The electronics box on our robot is welded from 1.5 mm aluminium sheet, 317 × 217 mm inside and open at the top. It needs an edge that a lid can seal and screw down on. Measure from the middle of the opening.

The lid is 2 mm thick and held 2 mm above the box's top edge by spacers; a foam seal fills the gap. Ten M4 screws, 10 mm long and set in thread lock, come down at ±51 and ±153 mm along the long sides, ±103 mm across, and at ±153 mm on the middle line. The electronics are lowered in from above, and one unit reaches 95 mm from the middle towards a long side.

The front wall, a long side, also carries a camera with a 5 kg scanner on it. This pulls at the wall with about 50 N, 14 mm below its top. The robot works in dripping water. Twelve a year.

Sheet of 1.5 mm offers neither a sealing face nor thread, so a flat frame is welded inside the top edge, flush with it. It is 6061-T6, laser-cut in one piece: no joints interrupt the seal.

The width is a squeeze between two needs. The screws stand 5.5 mm from its outer edge, and the seal wants land inside them. But the unit that reaches 95 mm must pass, and the wall is at 108.5 mm, which leaves 13.5 mm. The frame takes 13 mm, so the opening is 291 × 191 mm.

At 4 mm thick it gives an M4 screw nearly six turns of thread. The screws use up 4 mm in lid and gap, and 6 mm reach the frame, so every thread is filled. The holes open into the box behind the seal, so it is the thread lock that keeps water from creeping in along the screws; it must be renewed whenever the lid has been off.

Lying flat, the frame is also a 13 mm deep beam along the front wall's upper edge, where the camera pulls.

The part in OpenSCAD (millimetres):

```openscad
// Box rim. Carries the cover's gasket and threads, and stiffens the wall that carries the camera.

$fn = 96;

BOX_W = 320;
BOX_Y = [70, 290];
BOX_T = 1.5;
BOX_RIM_W = 13;
BOX_RIM_T = 4;
COVER_SCREW_IN = 7;

module circles(points, d) {
    for (p = points) translate(p) circle(d = d);
}

module rounded_rectangle(w, l, r) {
    offset(r = r) square([w - 2 * r, l - 2 * r], center = true);
}

BOX_L = BOX_Y[1] - BOX_Y[0];
COVER_SCREWS = [
    for (i = [-3, -1, 1, 3], j = [-1, 0, 1])
        if (j != 0 || abs(i) == 3)
            [i / 3 * (BOX_W / 2 - COVER_SCREW_IN), j * (BOX_L / 2 - COVER_SCREW_IN)]
];
BOX_MOUTH = [BOX_W - 2 * (BOX_T + BOX_RIM_W), BOX_L - 2 * (BOX_T + BOX_RIM_W), 2];

linear_extrude(height = BOX_RIM_T)
    difference() {
        square([BOX_W - 2 * BOX_T, BOX_L - 2 * BOX_T], center = true);
        rounded_rectangle(BOX_MOUTH[0], BOX_MOUTH[1], BOX_MOUTH[2]);
        circles(COVER_SCREWS, 4);
    }
```
